- Joins a lamp's clamping collar to the inside of an underwater vehicle's side plate, at the upper bow corner. One design for port and starboard, 24 a year.
- Datum: the foremost of three 5.5 mm holes in the side plate; x aft, z up. The others are at (20, 0) and (8, −49).
- The side plate is 12 mm plastic. M5 screws, 20 mm long, come through it from outside.
- The collar's flat foot lies 8 mm inboard of the side plate. Its two M4 screws point outboard at (32, −19) and (32, 21).
- The lamp is the foremost thing on the vehicle. In a collision at full thrust it takes about 270 N from ahead, 28 mm inboard of the side plate.
- Sea water to 300 m.

Screws arrive from both faces, five in all, and neither side has room for nuts. So the part is a tapped plate that fills the 8 mm between side plate and collar.

That thickness also suits the threads: a 20 mm screw leaves 8 mm beyond the side plate, 1.6 diameters of M5 in aluminium. Every thread goes right through, so the plate can be used from either face and one part serves both sides.

I cut the outline by laser from 6061-T6, drill and tap it, and have it black anodised. Six corners, each rounded to 6 mm, enclose the five holes with at least 8 mm from any centre to the edge.

In a collision 270 N × 28 mm = 7.6 N m tries to lift the plate's front edge. The foremost screw stands 40 mm from the rear edge, so it sees 190 N even if it works alone, which is little for M5.

The model, in CadQuery:

```python
"""Upper lamp mount, drawn flat from the vehicle's origin: x aft, y up (the brief's z), thickness along z. The brief's datum hole is at (-476, 239)."""

import cadquery as cq

UPPER_LAMP = (-496, 240)  # x, z
LAMP_CLAMP_Z = -52
LAMP_CLAMP_SCREW = 20
LAMP_MOUNT = 8
UPPER_SCREWS = [(-476, 239), (-456, 239), (-468, 190)]
UPPER_MOUNT = [(-503, 246), (-492, 182), (-458, 182), (-436, 210), (-436, 268), (-450, 268)]
CORNER_RADIUS = 6

LAMP_CLAMP_SCREWS = [(UPPER_LAMP[0] - LAMP_CLAMP_Z, UPPER_LAMP[1] + y) for y in (-LAMP_CLAMP_SCREW, LAMP_CLAMP_SCREW)]

result = (
    cq.Workplane("XY")
    .polyline(UPPER_MOUNT)
    .close()
    .extrude(LAMP_MOUNT)
    .edges("|Z")
    .fillet(CORNER_RADIUS)
    .faces(">Z")
    .workplane(origin=(0, 0, LAMP_MOUNT))
    .pushPoints(UPPER_SCREWS)
    .hole(5)
    .faces(">Z")
    .workplane(origin=(0, 0, LAMP_MOUNT))
    .pushPoints(LAMP_CLAMP_SCREWS)
    .hole(4)
)
```
